The lift of our rotary evaporator is driven by a worm gear motor under the base deck and a screw above it. This part joins the two and rests the screw on its bearing.

All on one vertical axis, heights from the deck's upper face:

- Bearing 6802, 15 x 24 x 5 mm, let in flush with the deck.
- Motor shaft, 8 mm, ending at +7 mm, with a flat 1 mm deep over its top 12 mm. The motor gives 0.35 N m and must not carry the screw's load.
- Lift screw, 11 mm plain end, starting at +10 mm, with a 3 mm cross hole 9 mm above its end.
- The heads of the motor's screws stand on the deck, 16 mm from the axis at the nearest.

The screw presses down with up to 300 N: 200 N of lifted weight and 100 N from somebody leaning on the handle. It turns at 200 rpm for less than half a minute at a time, indoors and covered. We build 300 a year.

Everything here is round and on one axis, so it is turned from free-cutting steel and zinc plated.

The journal below is 15.01 mm, a light press in the bearing. Above it a 17.8 mm shoulder sits on the inner ring only; the body widens to 20 mm higher up, well inside the 16 mm radius left by the screw heads.

The 8 mm bore takes the motor shaft. At +10 mm it opens to 11.1 mm, and the lift screw stands on that step: 300 N / (π/4 x (11² - 8²)) = 6.7 MPa. The motor shaft ends 3 mm lower, so the weight goes into the bearing and not onto the gearbox.

The screw sits 17 mm deep, and a 3 mm spring pin through both carries the torque, 350 / 11 = 32 N at each side. On the motor shaft an M4 set screw at +4.8 mm bears on the flat, with 6 mm of wall for its thread.

CAD program (OpenSCAD, mm):

```openscad
// Coupling.

$fn = 96;

FIT = 0.01;  // interference of the journal in the ball bearing, on the diameter
DECK_Z = 67;
LEAD_BLANK = 11;
LEAD_Z = 77;
LEAD_PIN = 9;
COUPLING = [[7.2, -5], [7.5 + FIT / 2, -4.5], [7.5 + FIT / 2, 0], [8.9, 0], [8.9, 1], [10, 2], [10, 26.5], [9.5, 27]];
COUPLING_SET = 4.8;  // set screw on the flat of the motor shaft

eps = 0.1;

// A profile turned about z and filled to the axis.
module solid(points) {
    rotate_extrude()
        polygon(concat([[0, points[0][1]]], points, [[0, points[len(points) - 1][1]]]));
}

module bored(points, d) {
    bottom = points[0][1];
    top = points[len(points) - 1][1];
    difference() {
        solid(points);
        translate([0, 0, bottom - eps])
            cylinder(d = d, h = top - bottom + 2 * eps);
    }
}

module coupling() {
    difference() {
        bored(COUPLING, 8);

        // seat of the lead screw
        translate([0, 0, LEAD_Z - DECK_Z])
            cylinder(r = LEAD_BLANK / 2 + 0.05, h = 28 - (LEAD_Z - DECK_Z));

        // cross pin through the lead screw
        translate([0, 0, LEAD_Z - DECK_Z + LEAD_PIN])
            rotate([90, 0, 0])
                cylinder(r = 1.5, h = 30, center = true);

        // set screw, through one wall into the bore
        translate([10 - 8, 0, COUPLING_SET])
            rotate([0, 90, 0])
                cylinder(d = 4, h = 8 + eps);
    }
}

coupling();
```
